Each large wheel of a pipe crawler has a split rim, so that its small tyre can be fitted by hand. You design the half; two of them, back to back, make the rim. We need 1,600 halves a year.

- Tyre: 3.00-5 with inner tube, at 1 bar. Bead seat 127 mm in diameter; the beads' outer faces stand about 25 mm from the joint between the halves.
- Hub: a centring spigot of 59.7 mm and four M8 threads on an 88 mm circle.
- Valve: stem of 8 mm, parallel to the axle at 56 mm radius, 135 degrees round from one of the threads. It must come out on the outer side.
- Load: 412 N on the wheel in a jolt, with 24 N m of drive torque.
- It runs in sewage and gets scraped along pipe walls.

The part is a thin shell of revolution, so I spin it from 1 mm DC01 sheet. One mandrel serves all 1,600, because both halves of a rim are spun to the same shape; matched press tools would be a lot of steel for that number. The sheet is then drilled and powder coated against the sewage.

Spinning wants easy bends, so every corner is rounded 5 mm on the mandrel side. From the 60 mm centre hole a flat runs out to about 52 mm radius. It lies against the other half and takes four 9 mm screw holes. The wall then slopes up to the 127 mm bead seat, and a flange opens out to 162 mm diameter to hold the tyre's side.

The 10 mm valve hole goes through at 56 mm radius, where the slope begins, and only in the outer half. In the inner half no stem would fill it: the tube, at 1 bar, would bulge into it and chafe on its edge. So 800 of the 1,600 are drilled for the valve and 800 are not. The program builds either, and ends with the outer one. The drive's load on the screws is small: 24 N m at 44 mm radius is 136 N each. The tyre loads them more: 1 bar on the ring from about 56 mm radius to the tyre's widest point, at about 104 mm, pushes the halves apart with 2.4 kN, or 600 N a screw. That is still little for an M8, but the halves would fly apart if the screws were undone under pressure, so the tyre must be let down first.

The part in CadQuery (millimetres):

```python
"""Rim half."""

from math import tan
import cadquery as cq

SCREWS = {1.6: (0.35, 1.8, 3, 1.5), 2: (0.4, 2.4, 3.8, 1.5), 2.5: (0.45, 2.9, 4.5, 2), 3: (0.5, 3.4, 5.5, 2.5),
          4: (0.7, 4.5, 7, 3), 5: (0.8, 5.5, 8.5, 4), 6: (1, 6.6, 10, 5), 8: (1.25, 9, 13, 6), 10: (1.5, 11, 16, 8)}
RIM_T, RIM_R, BEAD_R, RIM_DEPTH, RIM_BORE = 1, 81, 63.5, 29, 60  # 5 inch bead seat
RIM_BOLT_R, VALVE_R, VALVE_HOLE, VALVE_ANGLE = 44, 56, 10, 135

RIM_LINE = [(RIM_BORE / 2, RIM_T), (54, RIM_T), (BEAD_R - RIM_T, 10.5), (BEAD_R - RIM_T, 24.6), (RIM_R, RIM_DEPTH + 0.5)]  # the side on the mandrel


def rim_section(radius=5):
    corners = [cq.Vector(x, z, 0) for x, z in RIM_LINE]
    ways = [(b - a).normalized() for a, b in zip(corners, corners[1:])]

    # ends of the straight runs, each with the direction of its run
    line = [(corners[0], ways[0])]
    for corner, way_in, way_out in zip(corners[1:], ways, ways[1:]):
        reach = radius * tan(way_in.getAngle(way_out) / 2)
        line += [(corner - way_in * reach, way_in), (corner + way_out * reach, way_out)]
    line.append((corners[-1], ways[-1]))

    # along the mandrel side, then back along the other side of the sheet
    points = [(p.x, p.y) for p, way in line]
    points += [(p.x + RIM_T * way.y, p.y - RIM_T * way.x) for p, way in reversed(line)]

    section = cq.Workplane("XZ").moveTo(*points[0])
    for k, point in enumerate(points[1:], 1):
        if k % len(line) in (2, 4, 6):  # the rounded corners
            section = section.tangentArcPoint(point, relative=False)
        else:
            section = section.lineTo(*point)
    return section.close()


def make_rim_half(outer=True):
    """Only the outer half has the valve hole: in the inner one the tube would chafe on its edge."""
    rim = rim_section().revolve(360, (0, 0, 0), (0, 1, 0))
    rim = rim.cut(cq.Workplane("XY").polarArray(RIM_BOLT_R, 0, 360, 4).circle(SCREWS[8][1] / 2).extrude(RIM_T))
    if outer:
        rim = rim.cut(cq.Workplane("XY").polarArray(VALVE_R, VALVE_ANGLE, 360, 1).circle(VALVE_HOLE / 2).extrude(14))
    return rim


result = make_rim_half()  # the inner half is make_rim_half(outer=False)
```
